Between the laser bay of a cutter's moving bridge and the box at each end stands an inner wall, one design for both ends, 240 a year. From the box's rear lower corner it fills a folded hoop with inner faces at 1.5 mm behind and below, 294.5 mm above, and a front sloping from 786 to 689 mm, which bends into the top with a 23.5 mm inside radius; through it pass 80 mm laser tubes centred at 85 and, at one end, 210 mm, 133 mm high, a crossbeam on the floor from 390 to 470 mm, a beam at 550 mm and a 12 mm hose 246 mm high. In mm forward/up, it holds the lids' hinge ridge by an M4 screw at 335/271 with about 110 N of lid weight, the front cover by an M4 at 692/238, a hood buffer's M6 stud at 630/264, at one end only two M8 lid switches at 32/263 and 600/263, and an M5 earth stud.

So much passes through that the wall becomes an arch. One opening from 27 to 605 mm, open at the floor, lets the wall drop over the crossbeam and clears tube, beam and cables. Its top at 256 mm leaves 4 mm over the highest hose.

That leaves a strip about 38 mm high across the top, which holds the ridge, switches and earth stud. I make it 2 mm DC01, as it carries the lids.

The switch holes sit close to the opening's upper corners. With square corners only 2.7 mm of steel would remain under each; a 20 mm radius leaves 6.6 mm.

Ridge and front cover screw into clinch nuts in 5.4 mm holes. The switches get 8.5 mm holes, the buffer 6.6 mm and the earth stud 5.5 mm. The sheet is flat, so turning it over serves the other end. It is laser-cut, welded into the hoop and powder-coated, with the box side masked round the earth stud's hole so that the lug lies on bare steel.

The part in build123d (millimetres):

```python
"""Bulkhead.

x runs forward from the box's rear face, y through the sheet from its middle, z up from the ground under the machine: the box's rear lower corner is at x = 0, z = 842.
"""

from itertools import pairwise
from build123d import *

SKIN = 2
COVER = 1.5
BEND_RADIUS = 2
CLEAR = {3: 3.4, 4: 4.5, 5: 5.5, 6: 6.6, 8: 9}
CLINCH_HOLE = 5.4
BUFFER = (20, 20)
SWITCH_HOLE = 8.5
GANTRY_TOP = 1138
GANTRY_BROW, GANTRY_CHIN, BROW_RADIUS = 690, 788, 25
BOX_EARTH = (230, 1117)
RIDGE_U = 335
LID_FLANGE = 22
HOOD_REST = (630, GANTRY_TOP - LID_FLANGE - BUFFER[0] / 2)
FASCIA_SCREW = (692, 1080)
HATCH_SWITCH_U = 32
HOOD_SWITCH_U = 600
LID_SWITCH_Z = 1105
RIDGE_EAR_SCREW = (RIDGE_U, 1113)
END_DECK_Z = (834, 842)
FLOOR = END_DECK_Z[1]
HEAD_U = 550
ADD, CUT = Mode.ADD, Mode.SUBTRACT
ACROSS = {"x": Plane.YZ, "y": Plane.XZ, "z": Plane.XY}


def about(size, middle=0):
    return middle - size / 2, middle + size / 2


def outline(*corners):
    """A polygon; a third number rounds that corner."""
    points = [c[:2] for c in corners]
    area = sum(a[0] * b[1] - a[1] * b[0] for a, b in pairwise(points + points[:1]))
    with BuildSketch() as sketch:
        Polygon(*(points if area > 0 else points[::-1]), align=None)
        for corner in corners:
            if len(corner) == 3:
                fillet(sketch.vertices().sort_by_distance((*corner[:2], 0))[0], corner[2])
    return sketch.sketch


def rectangles(centres, wide, high, radius=0):
    with BuildSketch() as sketch:
        with Locations(*centres):
            RectangleRounded(wide, high, radius) if radius else Rectangle(wide, high)
    return sketch.sketch


def window(across, up, radius=0):
    return rectangles([(sum(across) / 2, sum(up) / 2)], abs(across[1] - across[0]), abs(up[1] - up[0]), radius)


def circles(centres, d):
    with BuildSketch() as sketch:
        with Locations(*centres):
            Circle(d / 2)
    return sketch.sketch


def air_bend(t):
    """The outside radius that the brake gives a sheet."""
    return t + max(t, BEND_RADIUS)


def faces_of_sheet(path, t):
    """Both faces of a folded sheet that lies to the left of a path. A third number gives a bend a wider outside radius."""
    points = [Vector(*p[:2]) for p in path]
    ways = [(b - a).normalized() for a, b in pairwise(points)]
    right, left = [], []
    for k, point in enumerate(points):
        before, after = ways[max(k - 1, 0)], ways[min(k, len(ways) - 1)]
        other = point + Vector(-before.Y - after.Y, before.X + after.X) * (t / (1 + before.dot(after)))
        outside, turn = path[k][2] if len(path[k]) == 3 else air_bend(t), before.cross(after).Z
        radii = ((), ()) if abs(turn) < 1e-9 else ((outside,), (outside - t,))[::1 if turn > 0 else -1]
        right.append((point.X, point.Y, *radii[0]))
        left.append((other.X, other.Y, *radii[1]))
    return right, left


def prism(axis, sketch, span, mode=ADD):
    """Extrudes a sketch, drawn on the other two axes, over a span of this one."""
    low, high = sorted(span)
    plane = ACROSS[axis].offset(-high if axis == "y" else low)
    extrude(plane * sketch, amount=high - low, dir=plane.z_dir, mode=mode)


def holes(axis, centres, d, span):
    prism(axis, circles(centres, d), span, CUT)


BOX_PATH = [(GANTRY_CHIN - 70, FLOOR), (GANTRY_CHIN, FLOOR), (GANTRY_BROW, GANTRY_TOP, BROW_RADIUS), (0, GANTRY_TOP), (0, FLOOR), (27, FLOOR)]

with BuildPart() as part:
    prism("y", outline(*faces_of_sheet(BOX_PATH, COVER)[1][1:5]), about(SKIN))
    prism("y", window((27, HEAD_U + 55), (FLOOR - 30, GANTRY_TOP - 40), 20), about(SKIN), CUT)
    holes("y", [HOOD_REST], CLEAR[6], about(SKIN))
    holes("y", [BOX_EARTH], CLEAR[5], about(SKIN))
    holes("y", [FASCIA_SCREW, RIDGE_EAR_SCREW], CLINCH_HOLE, about(SKIN))
    holes("y", [(u, LID_SWITCH_Z) for u in (HATCH_SWITCH_U, HOOD_SWITCH_U)], SWITCH_HOLE, about(SKIN))

result = part.part
```
